Design the beam that ties together the two upper side rails of a casualty carrier's hull and supports its floor. The rails are 50 mm high and their inner faces are 656 mm apart.

Measured from the beam's middle, the floor panels are held on top by M6 rivet nuts with 9 mm bodies at 0, ±170 and ±240 mm. On two of the four beams in each vehicle, a cable holder is fixed to one side face by two more such nuts at ±100 mm, 25 mm below the top. Light ledges and the walls of the chain cases are welded to the beams, and the end beams also hold the stem of a tow eye from above. The worst floor load is 2.9 kN at midspan, twice the payload on one beam. Eighty a year, for outdoor use.

With 2.9 kN at the middle of 656 mm and the ends taken as free to turn, the moment is 2,900 × 656 / 4 = 480 N m. A 50 × 50 × 2 mm tube has a section modulus of about 5,000 mm³ at the central 9 mm hole, so it sees just under 100 MPa. S235 carries that, and the 50 mm height keeps the beam flush with the rails.

The tube is sawn square to 656 mm, drilled, and welded between the rails. Five holes go through the top wall and two through one side wall, each sized for the rivet nut's body. Rivet nuts suit a closed tube, since nobody can reach a loose nut inside it.

Only two beams carry the cable holder, but I drill all four alike. That leaves one drawing and one drill setting, and no beam can be welded into the wrong place. It can still be welded in back to front, since the top holes are symmetrical. On the two inner beams, which carry the cable holders, the side holes must face the nearer end beam. On the end beams they stay open, so they must face into the hull, out of the rain.

CAD program (CadQuery, mm):

```python
"""Top cross member."""

import cadquery as cq

TUBE = 50
TUBE_WALL = 2
HULL_X = 378
INNER_X = HULL_X - TUBE
RIVET_NUT_D = {6: 9, 8: 11}
DECK_SCREWS_X = (170, 0, -170)
COVER_SCREW_X = 240
COMB_SCREW_X = 100
SIDES = (1, -1)  # right, left


def square_bar(side, radius):
    return cq.Workplane("YZ").rect(side, side).extrude(INNER_X, both=True).edges("|X").fillet(radius)


member = square_bar(TUBE, 2 * TUBE_WALL).cut(square_bar(TUBE - 2 * TUBE_WALL, TUBE_WALL))
member = (
    member.copyWorkplane(cq.Workplane("XY", origin=(0, 0, TUBE / 2)))
    .pushPoints([(x, 0) for x in (*DECK_SCREWS_X, COVER_SCREW_X, -COVER_SCREW_X)])
    .hole(RIVET_NUT_D[6], 2 * TUBE_WALL)
)
member = (
    member.copyWorkplane(cq.Workplane("ZX", origin=(0, TUBE / 2, 0)))
    .pushPoints([(0, s * COMB_SCREW_X) for s in SIDES])
    .hole(RIVET_NUT_D[6], 2 * TUBE_WALL)
)

result = member
```
